- Pushes a vacuum gate onto its seat and pulls it open, 45 mm each way. Heights count from the gate's flat top.
- Gate: a tongue 4 mm thick, 8 mm wide and 10 mm high, standing 0.6 mm off the stem's axis along the flow so that a reversed gate can't be fitted. A 3 mm cross pin sits at 5.5 mm.
- Bonnet and bellows: an 11 mm bore all the way up to 93 mm.
- Bellows end ring: 8 mm bore, 5.5 mm high, underside at 93 mm. It passes the closing thrust and must join vacuum-tight.
- Piston: a crown with an 8 mm hole, from 98.5 to 106 mm, with a well 22 mm wide and 11 mm deep above it.
- Thrust 535 N; pull up to 950 N if the gate sticks.
- 1e-10 mbar, 200 °C, no grease. 500 a year.

Thrust and pull take separate ways through this part. Pushing, the foot bears flat on the gate's top, so the pin is spared. Pulling, the pin works in a fork 4.1 mm wide and 10.5 mm deep, 0.6 mm off the axis and open at both sides, so it traps no gas.

The stem is turned from 316L, which welds to the bellows ring. At 10 mm it keeps 0.5 mm from the bore around it. The thinner prong has the smallest section: about 7 mm² beside the pin hole, so half of 950 N gives 68 MPa.

At 93 mm a shoulder steps down to 7.95 mm and carries the ring. Above the piston's crown an M8 thread, 10 mm long, takes a nut in the well. At 4 Nm it clamps with about 2.5 kN, well above the pull, so the joint never opens.

CAD program (CadQuery, mm):

```python
"""Stem."""

import cadquery as cq

FIT = 0.05
GATE_TOP = 25
TONGUE_T = 4
TONGUE_H = 10
TONGUE_OFF = 0.6  # off the middle, so that a reversed gate misses its pocket
PIN_D = 3
PIN_AT = 5.5
STROKE = 45
BAR_Z = 58
BAR_T = 7.5
BONNET_T = 7
BONNET_Z = BAR_Z + BAR_T
BELLOWS_L = 40
RING_H = 5.5
STEM_D, SHANK_D, STEM_THREAD_L, STEM_PROUD = 10, 8, 10, 10.5
BASE_T = 7
HOUSING_L = 115
BASE_Z = BONNET_Z + BONNET_T
HOUSING_Z = BASE_Z + BASE_T
WELL_H = 7.5
PISTON_TOP = HOUSING_L - STROKE
NUT_WELL_H = 11
CUP_SEAT = PISTON_TOP - WELL_H
NUT_SEAT = CUP_SEAT - NUT_WELL_H
BELLOWS_Z, NUT_Z = BASE_Z + RING_H, HOUSING_Z + NUT_SEAT
STEM_SHOULDER, STEM_L = BELLOWS_Z + BELLOWS_L - GATE_TOP, NUT_Z + STEM_PROUD - GATE_TOP
FORK_W, FORK_H = TONGUE_T + 0.1, TONGUE_H + 0.5


def turned(*outline):
    """A solid of revolution about z, from (diameter, height) corners."""
    points = [(d / 2, z) for d, z in outline]
    return cq.Workplane("XZ").polyline(points).close().revolve(360, (0, 0, 0), (0, 1, 0))


thread = STEM_L - STEM_THREAD_L
stem = turned((0, 0), (STEM_D, 0), (STEM_D, STEM_SHOULDER), (SHANK_D - FIT, STEM_SHOULDER), (SHANK_D - FIT, thread),
              (SHANK_D, thread), (SHANK_D, STEM_L - 1), (SHANK_D - 2, STEM_L), (0, STEM_L))
fork = cq.Workplane("XY").center(TONGUE_OFF, 0).rect(FORK_W, STEM_D).extrude(FORK_H)
pin = cq.Workplane("YZ").center(0, PIN_AT).circle(PIN_D / 2).extrude(STEM_D, both=True)

result = stem.cut(fork).cut(pin)
```
